On each side of a stone router's vertical slide, two guide carriages must carry the slide plate at a distance, because a folding cover 20 mm deep has to pass behind the plate and in front of a screw bearing that stands 25 mm proud of the carriages' faces. The carriages are 44 mm wide, centred 54 mm from the screw's axis and 40 mm above and below the slide's middle, each with four M5 threads at 32 mm across and 36 mm along the rail; a nut housing reaches 31 mm from the axis, a side wall stands at 77 mm, and oil fittings rise from the carriage faces 68 mm from the middle. Just past each end of the travel, a buffer 20 mm across, centred 66 mm from the axis, stops the slide by each spacer's end face, with up to 2.3 kN. Cutting pulls the lower carriage with 2.0 kN and pushes the upper with 1.6 kN, and 400 spacers are needed a year.

Height comes first: 25 mm for the bearing, 20 mm for the folding cover and 3 mm of clearance make 48 mm. One bar spans both carriages on its side, so their faces are tied together and each side has only one height to keep. The two bars of a slide must match within 0.02 mm, or the plate strains the carriages when it is screwed down, so they are milled to height together.

At 44 mm wide it matches the carriages, and clears both the nut housing and the side wall by 1 mm. Its length of 128 mm ends 4 mm short of the oil fittings. The lower end face also gives the folding cover something to stick to.

Eight 5.5 mm holes run through the full height. Long M5 screws pass from the slide plate straight into the carriages, so the riser needs no threads and is squeezed between them. Friction holds it against a buffer's 2.3 kN: eight screws tightened to 4 kN each, at a coefficient of 0.15, hold 4.8 kN. Each screw takes about 0.5 kN of the pull. It is milled from 6061, which keeps the lifted weight low.

The model, in CadQuery:

```python
"""Riser, built lying down: x runs up the rail from the slide's middle, y across it from the carriages' centre line, z from the slide plate to the carriages."""

import cadquery as cq


def both(size, middle=0):
    return (middle - size, middle + size)


CLEAR = {3: 3.4, 4: 4.5, 5: 5.5, 6: 6.6, 8: 9, 10: 11}  # ISO 273, medium
GUIDE_20 = {"block_w": 44, "along": 36, "across": 32}  # size 20 profile rail
Z_BLOCK = 40
RISER_H = 48
RISER_L = 128


def block_holes(guide, across, along):
    """(across, along) of the screws in the guide blocks at these places."""
    return [(u, v) for a in across for u in both(guide["across"] / 2, a) for b in along for v in both(guide["along"] / 2, b)]


result = (
    cq.Workplane("XY")
    .box(RISER_L, GUIDE_20["block_w"], RISER_H, centered=(True, True, False))
    .faces(">Z")
    .workplane(origin=(0, 0, RISER_H))
    .pushPoints([(x, y) for y, x in block_holes(GUIDE_20, [0], both(Z_BLOCK))])
    .hole(CLEAR[5])
)
```
